A small gearmotor stands shaft down on a robot's deck and turns a floor brush. Design what keeps it there.

Datum: brush axis on the deck's top, x toward the motor, z up, mm. The gearbox is 20 wide and 13.7 high, with a round end of R10 about the axis and a square end at x 26.5. Between x 15 and 26.5 the motor can continues upward to z 27.4. Lugs there, x 15.5 to 26, make it 24.8 wide from z 10.5 to 13.7. Above them a strap round the can, x 17 to 24.5, makes it 22.4 wide.

The deck, 3 thick, has 3.4 holes at (9, ±13.3) and 3.0 holes at (30, ±9). A post 5.5 across flats stands at (3, −17.3), and a thin, flexible outer wall curves past the round end, 11.6 from the axis at its nearest; it may be pressed out by up to 0.5. Peak brush torque is 0.07 N·m. Dry indoor use, 3,000 robots a year with one each.

The gearbox has to be held down and kept from turning, while the can sticks out above. A moulded ABS cap with 1.6 mm walls follows the gearbox's outline with 0.1 mm play, and its roof rests on the gearbox at 13.7 mm. A window in the roof, 11.7 × 25 mm, lets the can and its strap through; the lugs end level with the roof's underside.

The torque is small at the fixings: 70 N·mm over screws 26.6 mm apart is 2.6 N each. Two tapping screws from below hold in bosses 6 mm across and 8 mm high, which stay about 1 mm clear of the post. Two 2.8 mm pegs on a foot at the motor's end set the cap's place and angle, so the 3.4 mm screw holes needn't.

At the round end the cap reaches 11.9 mm from the axis, so it presses the flexible outer wall out by about 0.2 mm at its nearest place. The cap's walls widen toward the deck, so a plain two-plate mould opens at the rim.

The part in build123d (millimetres):

```python
"""Motor cap. The origin is on the base plate at the brush's axis; +x points to the motor."""

import math
from build123d import *

HIGH = (Align.CENTER, Align.CENTER, Align.MAX)
SIDES = (-1, 1)  # right, left
DRAFT = 0.6
WALL = 1.6
LEAD_IN = 0.3
PEG_D = 2.8
PEG_L = 2.6
PILOT_29, BOSS_29 = 2.35, 6  # for 2.9 mm tapping screws


def slope(angle):
    return math.tan(math.radians(angle))


GEAR_L = 36.5
GEAR_W = 20
GEAR_T = 13.7
CAN_L = 11.5
GEAR_END = GEAR_L - GEAR_W / 2
LUG_W = 24.8
CAN_X = GEAR_END - CAN_L / 2
CLAMP_BOSS_H = 8
CAP_SCREW_U, CAP_SCREW_V, CAP_PLAY = 9, 13.3, 0.1
CAP_PEG_U, CAP_PEG_V, CAP_FOOT = 30, 9, (6, 23)


def core_pins(plane, points, diameter, depth, draft=DRAFT):
    """Cored holes that start on the plane and narrow along its normal."""
    with BuildPart() as pins:
        with BuildSketch(plane), Locations(*points):
            Circle(diameter / 2)
        extrude(amount=depth, taper=draft)
    return pins.part


def pegs_under(points):
    """Pegs that hang from z = 0."""
    with BuildPart() as pegs:
        with Locations(*points):
            Cylinder(PEG_D / 2, PEG_L, align=HIGH)
        chamfer(pegs.edges().group_by(Axis.Z)[0], 2 * LEAD_IN)
    return pegs.part


def cap_block(grow, height):
    """A block round the brush motor's gearbox and lugs; it widens downward."""
    grow += height * slope(DRAFT)
    with BuildPart() as block:
        with BuildSketch():
            with Locations((GEAR_END / 2 - GEAR_W / 8, 0)):
                SlotCenterToCenter(GEAR_END - GEAR_W / 4, GEAR_W + 2 * grow)
            with Locations((GEAR_END + grow, 0)):
                Rectangle(GEAR_L, GEAR_L, align=(Align.MIN, Align.CENTER), mode=Mode.SUBTRACT)
            with Locations((CAN_X, 0)):
                Rectangle(CAN_L + 2 * grow, LUG_W + 2 * grow)
        extrude(amount=height, taper=DRAFT)
    return block.part


screws = [(CAP_SCREW_U, side * CAP_SCREW_V) for side in SIDES]
with BuildPart() as cap:
    add(cap_block(CAP_PLAY + WALL, GEAR_T + WALL))
    with BuildSketch(), Locations(*screws):
        Circle(BOSS_29 / 2)
    extrude(amount=CLAMP_BOSS_H, taper=DRAFT)
    with BuildSketch(), Locations((CAP_PEG_U - 0.5, 0)):
        RectangleRounded(*CAP_FOOT, WALL)
    extrude(amount=WALL)
    add(pegs_under([(CAP_PEG_U, side * CAP_PEG_V) for side in SIDES]))
    add(cap_block(CAP_PLAY, GEAR_T), mode=Mode.SUBTRACT)
    with BuildSketch(Plane.XY.offset(GEAR_T)), Locations((CAN_X, 0)):
        Rectangle(CAN_L + 2 * CAP_PLAY, LUG_W + 2 * CAP_PLAY)
    extrude(amount=WALL, mode=Mode.SUBTRACT)
    add(core_pins(Plane.XY, screws, PILOT_29, CLAMP_BOSS_H), mode=Mode.SUBTRACT)

result = cap.part
```
